- Joins a fan wheel to a motor shaft that points straight down.
- Datum: the motor's mounting face and the shaft's axis.
- Shaft: 15.875 mm diameter, 52 mm long, with a 4.76 mm square key whose top is 10.0 mm from the axis.
- Wheel: an aluminium plate 3 mm thick, its upper face 26 mm below the datum. It has a 36.1 mm centre hole and four 6.6 mm holes on a 54 mm circle.
- Ten blades hang below the plate. A straight hex key from the rim passes between them only near every 36° from a line that lies 45° from a plate hole.
- Room above the plate: 22 mm, up to the motor's pilot.
- Loads: 3.1 N m at 3,450 rpm. Suction at the 173 mm eye pulls the wheel down with 1,800 × 0.0235 = 42 N, besides its weight.
- The wheel must run true in a 2.5 mm gap and come off for service.
- 300 a year.

Running true decides how this is made. Bore and spigot are turned in one chucking from 11SMnPb30 bar, so they share an axis. The keyway is then broached, the threads are tapped, and the hub is zinc plated.

The bore is 15.875 mm H7. The hub is 34 mm long and ends level with the shaft's tip. The key carries 3.1 / 0.0079 = 390 N, which over 4.76 × 34 mm is 2.4 MPa in shear.

A 36 mm spigot centres the wheel's plate. Above it, a flange 70 mm across and 8 mm thick takes four M6 screws from below.

The wheel hangs, so something must stop it sliding off. Two M6 set screws do that, one on the key and one on the shaft, 108° apart. They sit 10 mm from the lower end, below the plate, and 108° is three blade pitches, so both face gaps. Bolted a quarter turn round, the hub would have blades in the key's way, so its position needs a mark.

The model, in OpenSCAD:

```openscad
// Wheel hub. z = 0 is its lower end, 52 mm below the motor's mounting face; z runs up, toward the motor.

$fn = 96;

blades = 10;
set_screws = [0, 3 * 360 / blades];  // each faces a gap between two blades
hub_d = 36;
hub_l = 34;
hub_flange_d = 70;
hub_flange_t = 8;
hub_screws = 54;
hub_chamfer = 0.5;
set_screw_z = 10;
shaft_d = 15.875;  // H7 for the NEMA 56C shaft
key = 4.76;
keyway_top = 10.1;
eps = 0.01;

module hub_body() {
    bore_r = shaft_d / 2;
    hub_r = hub_d / 2;
    flange_r = hub_flange_d / 2;
    c = hub_chamfer;

    rotate_extrude()
        polygon([
            [bore_r + c, 0],
            [hub_r - c, 0],
            [hub_r, c],
            [hub_r, hub_l - hub_flange_t],
            [flange_r, hub_l - hub_flange_t],
            [flange_r, hub_l - c],
            [flange_r - c, hub_l],
            [bore_r + c, hub_l],
            [bore_r, hub_l - c],
            [bore_r, c]
        ]);
}

difference() {
    hub_body();

    // keyway
    translate([0, -key / 2, -eps])
        cube([keyway_top, key, hub_l + 2 * eps]);

    // M6
    for (a = [45 : 90 : 315])
        rotate([0, 0, a])
            translate([hub_screws / 2, 0, hub_l - hub_flange_t - eps])
                cylinder(d = 6, h = hub_flange_t + 2 * eps);

    // M6, on the key and on the shaft
    for (a = set_screws)
        translate([0, 0, set_screw_z])
            rotate([0, 90, a])
                cylinder(d = 6, h = hub_d);
}
```
